A gripper's finger is swung through 72° by this toothed piece, which must turn with an 8 mm shaft. The shaft's axis stands 15 mm from that of a right-hand single-start worm of module 0.8, 10 mm pitch diameter and 4.6° lead angle. A second, identical piece works on the worm's opposite side. Each sits in a greased slot 8.2 mm high, whose closed end is only 8 mm from the shaft's axis on the side away from the worm. At full grip the worm loads the teeth with 300 N and stays there. Two per robot make 400 a year.

The centres give a pitch radius of 10 mm, so 25 teeth, with tips at 10.8 mm. A full gear would hit the slot's end at 8 mm, so I keep the teeth on the worm's side only, over some 160°. The 72° swing and the length of contact need about 135°. The back is cut to 6.5 mm.

The teeth are helical, to match the worm's lead, and 7.8 mm wide. They meet the worm at a point, and I estimate 2,700 MPa there at rest, still to be tested. Hence 16MnCr5, hobbed and case-hardened. The root sees about 300 / (7.8 × 0.8) × 2.9 = 140 MPa.

A 2.5 mm cross pin locks it to the shaft. On opposite sides of a single-start worm the thread is half a pitch apart. I set the teeth a quarter of a pitch, 3.6°, off the pin's hole, so the same piece turned over meshes on the other side.

The part in CadQuery (millimetres):

```python
"""Sector. A helical gear with teeth on its -x side only, pinned to the crank shaft.
It meets the worm at a point, so its teeth are case-hardened: a full grip puts 2,700 MPa on a flank at rest and 140 on a root."""

from math import acos, cos, degrees, pi, radians, sin, tan
import cadquery as cq

BACKLASH = 0.08
GRIP_MODULE, GRIP_WORM_D, SECTOR_TEETH, SECTOR_FACE = 0.8, 10, 25, 7.8
CRANK_D = 8


def involute(module, teeth, backlash=BACKLASH, addendum=1, dedendum=1.25):
    """A 20 degree gear with a tooth on +x."""
    pitch_r, pressure = module * teeth / 2, radians(20)
    base_r, tip_r, root_r = pitch_r * cos(pressure), pitch_r + addendum * module, pitch_r - dedendum * module

    def roll(r):
        angle = acos(min(base_r / r, 1))
        return tan(angle) - angle

    def at(r, way, n):
        half = (pi * module / 2 - backlash) / (2 * pitch_r) + roll(pitch_r) - roll(r)
        angle = 2 * pi * n / teeth + way * half
        return r * cos(angle), r * sin(angle)

    profile = cq.Workplane("XY").moveTo(*at(root_r, -1, 0))
    for k in range(teeth):
        profile = (
            profile.threePointArc(at(pitch_r, -1, k), at(tip_r, -1, k))
            .lineTo(*at(tip_r, 1, k))
            .threePointArc(at(pitch_r, 1, k), at(root_r, 1, k))
            .lineTo(*at(root_r, -1, k + 1))
        )
    return profile.close().val()


def helical(wire, module, worm_d, teeth, face):
    """Teeth about z = 0 that lean by the worm's lead angle."""
    twist = degrees(face * (module / worm_d) / (module * teeth / 2))
    ends = [
        wire.moved(cq.Location(cq.Vector(0, 0, way * face / 2), cq.Vector(0, 0, 1), way * twist / 2))
        for way in (-1, 1)
    ]
    return cq.Workplane(obj=cq.Solid.makeLoft(ends, True))


SECTOR_SET = 360 / SECTOR_TEETH
SECTOR_SKEW = SECTOR_SET / 4  # one sector is turned over, so that both mesh with a single start


def sector_blank(spare=0):
    pin_hole = cq.Workplane("YZ", origin=(-6.5, 0, 0)).circle(2.5 / 2).extrude(13.5)
    return (
        cq.Workplane("XY")
        .polyline([(6.5, -3.5), (6.5, 3.5), (-3.5, 12), (-12, 12), (-12, -12), (-3.5, -12)])
        .close()
        .extrude(SECTOR_FACE / 2 + spare, both=True)
        .edges("|Z and >X")
        .fillet(3)
        .cut(cq.Workplane("XY").circle(CRANK_D / 2).extrude(SECTOR_FACE, both=True))
        .cut(pin_hole)
        .rotate((0, 0, 0), (0, 0, 1), -SECTOR_SKEW)
    )


sector = helical(
    involute(GRIP_MODULE, SECTOR_TEETH), GRIP_MODULE, GRIP_WORM_D, SECTOR_TEETH, SECTOR_FACE
).intersect(sector_blank(GRIP_MODULE))

result = sector
```
